Deck for a locomotive's electrics, on four 45 mm slotted rails centred at x = ±157.5 and ±202.5 mm. The inner pair ends at y = ±375. Datum: deck centre. Nothing may stand under the deck over the rails, except in their 10 mm slots.

M5 fixings, served from above only (x, y):
- Fuel cell converter, 2.6 kg: −202.5 and −111.5, −359 and −201
- Motor controller, 1.8 kg: −40 and 130, −359 and −201
- Capacitor converter: 122.5 and 157.5, 213 and 311
- Fuse box: 202.5, −209 and −91
- Air block: 40, −155; 130, −81
- Brake valve: −25, −169 and −91
- Contactor −85 and diode −25: 234 and 296
- Resistor: −130, 233 and 297
- Cover: −120, −60 and 0, 327

A 14 kg capacitor module bolts through to the inner rails at y = −40 and 184, M8. One a year.

Everything is fixed from above, so the threads have to be in the deck. Self-clinching M5 nuts go into 27 holes of 6.4 mm, pressed in from below. Those over a rail sit in its slot, so the sheet still lies flat.

The deck is one laser-cut 5052 plate, 424 × 740 × 4 mm, without folds; the rails stiffen it along both sides. Between the inner rails it spans 270 mm. The two heaviest boxes, 4.4 kg together, would bend a 200 mm strip by about 0.2 mm. At 2 mm thickness it would be eight times as much.

Four 9 mm holes at y = −120 and 350 hold the deck to the inner rails. Four more let the capacitor module's bolts pass, so its weight goes straight into the rails.

CAD program (OpenSCAD, mm):

```openscad
// Lower deck.

$fn = 96;
eps = 0.01;

P = 45;
CLEAR_8 = 9;
CHASSIS_X = 202.5;
SILL_X = CHASSIS_X - P;
DECK_T = 4;
DECK_X = 212;
DECK_Y = 370;
DECK_R = 8;
DECK_BOLTS_Y = [-120, 350];
CAPACITOR_Y = 72;
CAPACITOR_LUGS = 112;
CLINCH_HOLE = 6.4;
SIDES = [-1, 1];

// a bought box: the middle of its base, the holes in its foot
CONVERTER = [[-157, -280], [for (x = [-45.5, 45.5], y = [-79, 79]) [x, y]]];
CONTROLLER = [[45, -280], [for (x = [-85, 85], y = [-79, 79]) [x, y]]];
CAPACITOR_CONVERTER = [[140, 262], [for (x = [-17.5, 17.5], y = [-49, 49]) [x, y]]];
FUSE_BOX = [[189, -150], [[13.5, -59], [13.5, 59]]];
MANIFOLD = [[85, -118], [[-45, -37], [45, 37]]];
BRAKE_VALVE = [[-25, -130], [[0, -39], [0, 39]]];
CONTACTOR = [[-85, 265], [[0, -31], [0, 31]]];
DIODE = [[-25, 265], [[0, -31], [0, 31]]];
RESISTOR = [[-130, 265], [[0, -32], [0, 32]]];
COVER = [[-90, 265], [for (x = [-30, 30, 90]) [x, 62]]];
DECK_UNITS = [CONVERTER, CONTROLLER, CAPACITOR_CONVERTER, FUSE_BOX, MANIFOLD,
              BRAKE_VALVE, CONTACTOR, RESISTOR, DIODE];

function holes_of(unit) = [for (p = unit[1]) unit[0] + p];

DECK_BOLTS = [for (s = SIDES, y = DECK_BOLTS_Y) [s * SILL_X, y]];
CAPACITOR_BOLTS = [for (s = SIDES, e = SIDES) [s * SILL_X, CAPACITOR_Y + e * CAPACITOR_LUGS]];
DECK_NUTS = [for (unit = concat(DECK_UNITS, [COVER])) for (p = holes_of(unit)) p];

// Holes along z through the deck.
module drilled(points, d) {
    for (p = points)
        translate([p[0], p[1], -eps])
            cylinder(d = d, h = DECK_T + 2 * eps);
}

module deck() {
    difference() {
        linear_extrude(DECK_T)
            offset(r = DECK_R)
                square([2 * (DECK_X - DECK_R), 2 * (DECK_Y - DECK_R)], center = true);
        drilled(concat(DECK_BOLTS, CAPACITOR_BOLTS), CLEAR_8);
        drilled(DECK_NUTS, CLINCH_HOLE);
    }
}

deck();
```
